Each drive wheel of a 1.8 kg floor robot must drop 20 mm to follow the floor, with its motor and gears. This part carries them on the left. Datum: centre of the motor's front face; x toward the wheel axle, y up, z outboard.

- Motor: 24.4 mm across, 30.8 mm long, toward -z; 6 mm nose; M2 holes at y = ±8.5.
- Gears turn on 2 mm pins at x = 12, 23.5 and 35, with lower faces at z = 2.3, 5.2 and 8.1.
- Steel axle, 3.95 mm, at x = 51.2. Its gear begins at z = 11.5. The tyre, 64.6 mm across, fills z = -1 to -16. Wheel load 7 N, torque up to 0.2 N m.
- The chassis offers round saddles on the motor's axis, of 28.9 mm bore near z = -1 and 28.4 mm near z = -27.
- A hood closes the saddles from above and stops the swing. With the wheel up, its roof bears on the plate's rim, 15.4 mm above the axle; at full drop, a stop meets the horn's tip, 3.5 mm from the centre of the spring's peg.
- A spring pulls with about 4.3 N, 27.5 mm above the motor's axis, at z = 6.5. At full drop a switch lever at the same radius, z = -4.4 to -15, must be pressed.
- A cover screws on at (17.75, ±10.6) and (69, 0), at z = 8.15.
- 100,000 a year.

The saddles lie on the motor's axis, so the sleeve that holds the motor can be the pivot as well. It is 28.6 mm across at the plate, tapers slightly over its 30 mm, and clears the tyre by 51.2 - 14.3 - 32.3 = 4.6 mm. The motor slides in from the open end and is screwed to a 1.8 mm plate.

That plate is also the gear case's inner wall. Bosses of stepped height grip the pins and set each gear's level with 0.15 mm of play under it. Because one moulding holds every shaft, the centre distances don't depend on assembly.

The axle runs in two sintered bushes, 11.35 mm apart between centres. One reaches inboard into the wheel, which shortens the overhang to 6.5 mm.

A horn carries a 4.4 mm peg for the spring on one side, with a pilot hole for a screw that keeps the hook on, and a 3 mm finger for the switch on the other.

ABS keeps the bores true. All features lie along the motor's axis, so two mould halves form them.

The model, in build123d:

```python
"""Left swing arm."""

import math
from functools import cache
from build123d import *

THIN = 1.5
DRAFT, RIB = 1, 0.6  # RIB: draft of pegs, pilot holes and the sleeve's bore
THIN_R = THIN / 2
ROOT_R = 0.6
SMALL_BOSS = 4.6
SMALL_PILOT = 1.75
PIN_SEAT = 1.97
PEG = 3
WHEEL_STAGES = [(12, 36, 0.5), (12, 34, 0.5), (12, 34, 0.5), (14, 40, 0.6)]
END_PLAY = 0.15
PLATE = 1.8
GEAR_LEVELS = [(2.3, 2.5, 5.7), (5.2, 2.5, 6), (8.1, 2.8, 7.4)]  # from the motor's face, wheel's width, length
CAN, MOTOR_BOSS, MOTOR_SCREWS = 24.4, 6, [(0, 8.5), (0, -8.5)]  # 370 size motor


def centres(stages):
    """Where the shafts of a train lie along its line, from the motor's."""
    return [sum(m * (a + b) / 2 for a, b, m in stages[:k]) for k in range(len(stages) + 1)]


TYRE_D = 64
WHEEL_SHAFTS = centres(WHEEL_STAGES)
ARM = WHEEL_SHAFTS[-1]
PIVOT_Z = 27
ARM_RISE = math.degrees(math.asin((TYRE_D / 2 - PIVOT_Z) / ARM))
SLEEVE_D, SLEEVE_L, CASE_R = 28.6, 30, 15.4
CASE_SCREWS = [(17.75, 10.6), (17.75, -10.6), (69, 0)]
CASE_PLAN = [(0, 0, 14.4), (ARM, 0, CASE_R), (*CASE_SCREWS[2], 4.6), (ARM, 0, CASE_R)]
CASE_STEP = 8.15
FINAL_Z = 11.5
BUSH = (4, 8, 4)
HORN, HORN_LEAN, HORN_TIP = 27.5, 11, 3.5
SPRING_PEG = 4.4
HORN_PEG_TOP = 10
SPRING_PILOT = 7.5


def polar(r, angle, centre=(0, 0)):
    return centre[0] + r * math.cos(math.radians(angle)), centre[1] + r * math.sin(math.radians(angle))


def lean(height, draft=DRAFT):
    return height * math.tan(math.radians(draft))


def circle(d):
    return Face(Wire.make_circle(d / 2))


def hull(circles, grow=0):
    """The outline round circles (x, y, r) that are listed anticlockwise."""
    circles = [(x, y, r + grow) for x, y, r in circles]
    pairs = list(zip(circles, circles[1:] + circles[:1]))
    normals = [math.degrees(math.atan2(b[1] - a[1], b[0] - a[0]) - math.acos((a[2] - b[2]) / math.dist(a[:2], b[:2]))) for a, b in pairs]
    with BuildSketch() as sketch:
        with BuildLine():
            for (a, b), out, onward in zip(pairs, normals, normals[1:] + normals[:1]):
                Line(polar(a[2], out, a), polar(b[2], out, b))
                ThreePointArc(polar(b[2], out, b), polar(b[2], out + (onward - out) % 360 / 2, b), polar(b[2], onward, b))
        make_face()
    return sketch.face()


def level_edges(shape, z):
    """The edges that lie level at this height."""
    return shape.edges().filter_by(lambda edge: all(abs((edge @ t).Z - z) < 0.01 for t in (0, 0.5, 1)))


def rooted(solid, z, radius=ROOT_R, way=1):
    """The solid with a fillet round its foot, on a thin patch of the floor that it stands on at z; way -1: it hangs from there."""
    bounds, margin, depth = solid.bounding_box(), 1.5 * radius, 0.5
    corner = (bounds.min.X - margin, bounds.min.Y - margin, z - depth if way > 0 else z)
    patch = Solid.make_box(bounds.size.X + 2 * margin, bounds.size.Y + 2 * margin, depth, Plane(corner))
    whole = solid + patch
    return whole.fillet(radius, [edge for wire in whole.faces().filter_by(Plane.XY).filter_by_position(Axis.Z, z - 0.01, z + 0.01)[0].inner_wires() for edge in wire.edges()])


def pad(plan, z0, z1, draft=DRAFT, mode=Mode.ADD, pair=False, edge=0, root=()):
    """Extrudes a plan from z0 to z1, narrowing by the draft as it goes. pair: its mirror image across x = 0 as well;
    edge: the radius round its end; root: the height and radius of the fillet round its foot."""
    height = abs(z1 - z0)
    solid = Solid.extrude_taper(plan, (0, 0, height), draft) if draft else Solid.extrude(plan, (0, 0, height))
    if edge:
        solid = solid.fillet(edge, level_edges(solid, height))
    solid = Pos(0, 0, z0) * (solid if z1 > z0 else solid.mirror(Plane.XY))
    if root:
        solid = rooted(solid, *root, z1 - z0)
    add([solid, solid.mirror(Plane.YZ)] if pair else solid, mode=mode)


def pocket(plan, z0, z1, draft=DRAFT, pair=False, edge=0):
    pad(plan, z0, z1, draft, Mode.SUBTRACT, pair, edge)


def post(d, z0, z1, draft=DRAFT, mode=Mode.ADD):
    """A round of diameter d at z0 that narrows toward z1."""
    height = abs(z1 - z0)
    radii = [d / 2, d / 2 - lean(height, draft)][:: 1 if z1 > z0 else -1]
    with Locations((0, 0, (z0 + z1) / 2)):
        Cone(*radii, height, mode=mode) if draft else Cylinder(d / 2, height, mode=mode)


def lead_in(d, z0, z1, lead=0.3, mode=Mode.ADD):
    """The cone that chamfers a hole's mouth at z0."""
    post(d + 2 * lead, z0, z0 + math.copysign(lead + 0.2, z1 - z0), 45, mode)


def bore(d, z0, z1, draft=0, lead=0):
    """A hole from its mouth at z0 to z1, with a lead-in chamfer."""
    post(d, z0, z1, draft, Mode.SUBTRACT)
    if lead:
        lead_in(d, z0, z1, lead, Mode.SUBTRACT)


def pilot(d, z0, z1):
    """For a screw that cuts its own thread."""
    bore(d, z0, z1, RIB, lead=0.3)


def gear_seats(shafts):
    """Bosses that hold each pin and set its gear's height."""
    for x, (level, *_) in zip(shafts, GEAR_LEVELS):
        with Locations((x, 0)):
            post(4, PLATE, level - END_PLAY)
            bore(PIN_SEAT, 0, level)


def motor_seat():
    bore(MOTOR_BOSS + 0.1, 0, PLATE, lead=0.3)
    with Locations(*MOTOR_SCREWS):
        bore(2.2, 0, PLATE)


@cache
def make_left_swing_arm():
    """The gear case's inner plate, with the motor's sleeve as its pivot and a horn for spring and drop switch."""
    peg = polar(HORN, 90 + HORN_LEAN - ARM_RISE)
    inner, outer = 0.1 - BUSH[2], FINAL_Z - END_PLAY - 0.1
    with BuildPart() as arm:
        pad(hull(CASE_PLAN), 0, PLATE, 0)
        pad(hull([(0, 0, 8), (*peg, HORN_TIP)]), 0, PLATE, 0)
        pad(hull([(*polar(19.6, 90 + HORN_LEAN - ARM_RISE), 4.6), (*peg, HORN_TIP - 0.1)]), PLATE, PLATE + 1.1, 0)
        post(SLEEVE_D, 0, -SLEEVE_L, DRAFT / 2)
        pocket(circle(CAN + 0.9), -SLEEVE_L, 0, RIB, edge=THIN_R)
        motor_seat()
        gear_seats(WHEEL_SHAFTS[1:4])
        with Locations(peg):
            post(SPRING_PEG, PLATE, HORN_PEG_TOP, RIB)
            pilot(SMALL_PILOT, HORN_PEG_TOP, HORN_PEG_TOP - SPRING_PILOT)
            post(PEG, 0, -8, RIB)
        with Locations(*CASE_SCREWS):
            post(SMALL_BOSS, PLATE, CASE_STEP)
            pilot(SMALL_PILOT, CASE_STEP, 1.2)
        with Locations((ARM, 0)):
            pad(circle(11.8), PLATE, outer, root=(PLATE, THIN_R))
            pad(circle(11.8), 0, inner, root=(0, THIN_R))
            bore(6, inner, outer, DRAFT)
            for mouth, floor in ((inner, 0), (outer, FINAL_Z - END_PLAY - BUSH[2])):  # 4 x 8 x 4 sintered bushes
                bore(BUSH[1] - 0.04, mouth, floor)
                bore(BUSH[1] + 0.5, mouth, (mouth + floor) / 2, 14)
    return arm.part


result = make_left_swing_arm()
```
